A robot's curved steel bumper strip hangs under its base plate on sliding glides; this piece joins strip and glides on one side. From a datum on the robot's centre line, x runs outward and y forward. The strip's inner face is an arc of 447 mm radius about x = 0, y = 0. The two glides sit at x = 95, y = 385 and x = 238, y = 267, each pulled down by an M6 × 25 screw through a 20 mm sleeve. The whole bumper, about 3 kg, moves 34 mm back and sways 8 mm to either side. A floor sensor starts at x = 265, between y = 272 and 302, and a spring seat on the base plate reaches out to x = 42. At full travel the springs push with 98 N. It gets wet. The yearly need is 600, half for each side of the robot.

The forces are small; what counts is that both glides stand at the right place on the strip. One flat plate holds both, cut by laser from 4.76 mm S235. Its outer edge is cut to the strip's 447 mm arc, so it meets the strip without a gap. It can still slide along that arc and up or down, so for welding a jig must hold the strip, and the plate by its two glide holes. It is powder coated together with the strip.

The screws leave 5 mm below their sleeves. The plate's 4.76 mm gives nearly five turns of M6, so it is tapped and needs no nuts.

Outward the plate ends at x = 254. With 8 mm of sway it reaches 262, 3 mm short of the sensor. Inward it starts at x = 75 and sways no further than 67, well clear of the spring seat's 42. Between the glides the rear edge is drawn forward in a wide curve, which saves weight where nothing is fastened.

It is flat and its holes go straight through, so the same piece turned over serves the other side.

CAD program (CadQuery, mm):

```python
"""Bumper bracket. Here forward is -y, and the strip's arc is centred at x = 0, y = -5."""

import cadquery as cq

SHEET = 3.04
PLATE = 4.76
BUMPER_Y = -5
BUMPER_R = 470
FACING_T = 20
BUMPER_INNER = BUMPER_R - FACING_T - SHEET
GLIDE_AT = ((95, -390), (238, -272))


def plate(points, start, end):
    """A plate through corners (x, y) or (x, y, radius), between two heights."""
    body = (
        cq.Workplane("XY")
        .workplane(offset=start)
        .polyline([p[:2] for p in points])
        .close()
        .extrude(end - start)
    )
    for p in points:
        if len(p) > 2:
            corner = cq.selectors.NearestToPointSelector((p[0], p[1], (start + end) / 2))
            body = body.edges("|Z").edges(corner).fillet(p[2])
    return body


(x0, y0), (x1, y1) = GLIDE_AT
bracket = plate(
    [
        (x0 - 20, -470),
        (x0 - 20, y0 + 18, 12),
        (x0 + 40, y0 + 18, 40),
        (x1 - 18, y1 - 40, 30),
        (x1 - 18, y1 + 16, 12),
        (x1 + 16, y1 + 16, 12),
        (x1 + 16, -470),
    ],
    -PLATE / 2,
    PLATE / 2,
)
bracket = bracket.intersect(
    cq.Workplane("XY").center(0, BUMPER_Y).circle(BUMPER_INNER).extrude(PLATE, both=True)
)
bracket = (
    bracket.faces(">Z")
    .workplane(origin=(0, 0, 0))
    .pushPoints(GLIDE_AT)
    .hole(6)
)

result = bracket
```
